A mist unit weighing 26 kg when full stands on this part, which lifts off the robot with it to bare the electronics underneath. From the mist unit's axis (x to the right, y rearward), its four feet take M5 screws from below at x ±115, y ±120, and two cable plugs, up to 19 across, pass at x -81 and -35, y 132; the supports are five M4 posts at x 0 and ±162, y -194, and at x ±140, y 197, whose tops stand 22.3 above a flat cover 360 wide. The foot of an upright begins at y 212, disinfectant may run over the surface, a foam washer 44 across with a 22 bore seals the gap to the mist unit round each plug, and production is 600 a year.

Half the mist unit's weight, 128 N, comes down about 75 inside each row of posts, over a span of 391. A flat 1.5 mm sheet would sag about 8 mm under that.

A rim folded down on all sides cures this without a thicker sheet: the side edges then sag by less than 0.1 mm, and hold the sheet between them. The sheet itself still gives about 1 mm at the feet and 2 mm in its middle. The rim is 23.3 deep, so it ends 0.5 above the cover below and also hides the posts. At 23.8 it would reach the cover and have no play there: a fold 0.3 too deep would stand on the cover, rub its paint and keep the sheet off the posts.

The material is DC01, 1.5 mm, laser-cut, folded and powder-coated against the disinfectant. It is 360 wide, like the cover, and 418 long, which ends 2 short of the upright's foot.

The posts' screws have 4.5 holes and the feet's 5.5. The two plug holes are 22, so the plugs pass and can be turned by hand.

The model, in OpenSCAD:

```openscad
// Deck. It lifts off with the atomizer (the mist unit), and bares the boards.
//
// The origin is the middle of its top face, 1 behind the mist unit's axis.
// DECK_FRONT and the deck screws' y count from the robot's middle, 20 behind that axis.

$fn = 96;
eps = 0.01;

SIDES = [1, -1];
CLEAR_4 = 4.5;  // clearance holes
CLEAR_5 = 5.5;
THIN = 1.2;  // covers
SHEET = 1.5;  // brackets
BEND_R = 1.5;  // their inside radius

// The corners of a hole pattern.
function four(x, y) = [for (j = SIDES, i = SIDES) [i * x, j * y]];
function pair(x, y) = [for (i = SIDES) [i * x, y]];

BODY_W = 360;
UPPER_TOP = 352;
DECK_FRONT = -228;
DECK_POST = 25;
DECK_L = 418;
DECK_GAP = 0.5;  // between rim and cover, so that the sheet lies on its posts
PLUG_HOLE = 22;
DECK_Y = DECK_FRONT + DECK_L / 2;
DECK_TOP = UPPER_TOP - THIN + DECK_POST;
FRONT_DECK_SCREWS = [for (x = [-162, 0, 162]) [x, -214]];
REAR_DECK_SCREWS = pair(140, 177);
DECK_SCREWS = concat(FRONT_DECK_SCREWS, REAR_DECK_SCREWS);
ATOM_Y = -20;
FEET = four(115, 120);
SOCKETS = [[-81, 132], [-35, 132]];

// A block that hangs from y = 0, with its upper corners rounded.
module hanging(w, depth, r) {
    hull() {
        for (i = SIDES)
            translate([i * (w / 2 - r), -r]) circle(r);
        translate([-w / 2, -depth]) square([w, depth - r]);
    }
}

// A U section, w outside; its legs hang by depth.
module trough(w, depth, t, r = BEND_R) {
    difference() {
        hanging(w, depth, r + t);
        translate([0, -t]) hanging(w - 2 * t, depth, r);
    }
}

// A folded box with closed corners; z = 0 is the outside of its floor.
module pan(w, l, depth, t) {
    bend = BEND_R + t;
    rotate([90, 0, 0])
        linear_extrude(l - 2 * bend, center = true) trough(w, depth, t);
    rotate([90, 0, 90])
        linear_extrude(w - 2 * bend, center = true) trough(l, depth, t);
    translate([0, 0, -depth])
        linear_extrude(depth - bend)
            for (i = SIDES) {
                translate([0, i * (l - t) / 2]) square([w, t], center = true);
                translate([i * (w - t) / 2, 0]) square([t, l - 2 * t - 0.4], center = true);
            }
}

module holes(d, points) {
    for (p = points)
        translate([p[0], p[1], -SHEET - eps]) cylinder(d = d, h = SHEET + 2 * eps);
}

atomizer = [0, ATOM_Y - DECK_Y, 0];

difference() {
    pan(BODY_W, DECK_L, DECK_TOP - UPPER_TOP - DECK_GAP, SHEET);
    translate([0, -DECK_Y, 0]) holes(CLEAR_4, DECK_SCREWS);
    translate(atomizer) {
        holes(CLEAR_5, FEET);
        holes(PLUG_HOLE, SOCKETS);
    }
}
```
